- 300 a year: two in each wafer prealigner, one at either end of a cable's free length
- Takes any pull on the cable, so that none reaches the plugs
- Cable: round, 3 mm, with a soft polyurethane jacket over two thin cores that must not be crushed
- Seat: a flat metal face with two M2.5 threads, 6 deep and 9.5 apart; the cable runs midway between them
- Tighter of the two places: 6 mm of height over the seat, screw heads included, and a wall 9.7 to one side of the cable
- Opened again at service, with a small key and little room to judge the force

The danger is a clamp tightened by feel, which slips or crushes the cores. This one has a stop: its two feet meet the seat when the groove between them is 2.5 high. The 3 mm jacket is then squeezed by 0.5, a sixth, however hard the screws are turned.

The groove is 3.2 wide, so the cable drops in. Over it remains a back of 1.5, which must not bow. That speaks for metal, and 6061 is milled in one set-up with feet, groove and holes.

At 16 long the clamp reaches 8 to each side of the cable, 1.7 short of the wall. It is 6 wide along the cable and 4 high. A button head adds 1.4, so 5.4 of the 6 are used. The holes are 2.9 for M2.5.

The model, in CadQuery:

```python
"""Lead clamp. Its feet seat when the lead's jacket is squeezed by a sixth"""

import cadquery as cq

RAIL_THREAD = 6.35
CLEAR = {2.5: 2.9, 3: 3.4, 4: 4.5, RAIL_THREAD: 6.8}
LEAD_D = 3
CLAMP_L, CLAMP_W, CLAMP_H, CLAMP_R, CLAMP_PITCH = 16, 6, 4, 1, 9.5
CLAMP_GROOVE, CLAMP_SQUEEZE = 3.2, 0.5
CLAMP_GAP = LEAD_D - CLAMP_SQUEEZE
UP = (True, True, False)


def clamp_screws():
    return [(0, side * CLAMP_PITCH / 2) for side in (1, -1)]


clamp = (
    cq.Workplane("XY")
    .box(CLAMP_W, CLAMP_L, CLAMP_H, centered=UP)
    .edges("|Z")
    .fillet(CLAMP_R)
    .cut(cq.Workplane("XY").box(CLAMP_W, CLAMP_GROOVE, CLAMP_GAP, centered=UP))
    .faces(">Z")
    .workplane(origin=(0, 0, CLAMP_H))
    .pushPoints(clamp_screws())
    .hole(CLEAR[2.5])
)

result = clamp
```
